- Connects the open ends of two condenser tubes, so that refrigerant R404A flows on from one to the next.
- Datum: the plane of the tubes' ends.
- The tubes are copper, 9.52 outside and 8.12 inside, 30 apart between centres. Three staggered rows are linked, and the step from one row to the next is 30 as well.
- The tubes stand 11.8 out of a steel end plate.
- Beyond the ends there is 45 of room before another refrigerant line.
- The joints are torch-brazed, side by side with their neighbours.
- Pressure: up to 28 bar; gas at up to 125 °C.
- 6800 a year.

Since all linked tubes are 30 mm apart, within a row and from row to row, one U with that spacing fits all 34 places.

I let it plug into the tubes. With 8 mm outside diameter in a bore of 8.12 mm it leaves 0.06 mm a side, a gap that draws in the filler. The tube ends then need no widening and no separate sockets.

Each leg is 16 mm straight. Half goes into the tube, and the other 8 mm keeps the curve away from the joint. From the tubes' ends the bend stands out 8 + 15 + 4 = 27 mm, inside the 45 mm available.

The price is a narrower way, 6.4 mm, for the bend's 79 mm of length. In each circuit the refrigerant passes 17 bends in turn, which makes 17 x 79 = 1340 mm, about a tenth of its way through the condenser. The 0.8 mm wall thins to about 0.8 x 15 / 19 = 0.63 mm outside the bend, and is lightly loaded even there: 28 bar makes 2.8 x 6.4 / (2 x 0.63) = 14 N/mm2.

Soft copper bends to the 15 mm radius and brazes to the copper tubes with the same filler as the rest of the circuit.

CAD program (build123d, mm):

```python
"""Return bend. Its legs are brazed 8 deep into the condenser tubes, whose ends lie at z = 8."""

from build123d import *

SOCKET_L = 8
TUBE_PITCH = 30
RETURN_D = 8
RETURN_WALL = 0.8


def run(edges, d, wall=0):
    """Sweeps tube, or without a wall round bar, along the edges."""
    with BuildSketch(Plane(edges[0] @ 0, z_dir=edges[0] % 0)) as section:
        Circle(d / 2)
        if wall:
            Circle(d / 2 - wall, mode=Mode.SUBTRACT)
    sweep(section.sketch, Wire(edges))


def u_path(pitch, leg):
    """A U whose ends lie on z = 0, pitch apart along x."""
    a, b = (-pitch / 2, 0, leg), (pitch / 2, 0, leg)
    return [Edge.make_line((-pitch / 2, 0, 0), a), Edge.make_three_point_arc(a, (0, 0, leg + pitch / 2), b), Edge.make_line(b, (pitch / 2, 0, 0))]


with BuildPart() as bend:
    run(u_path(TUBE_PITCH, 2 * SOCKET_L), RETURN_D, RETURN_WALL)

result = bend.part
```
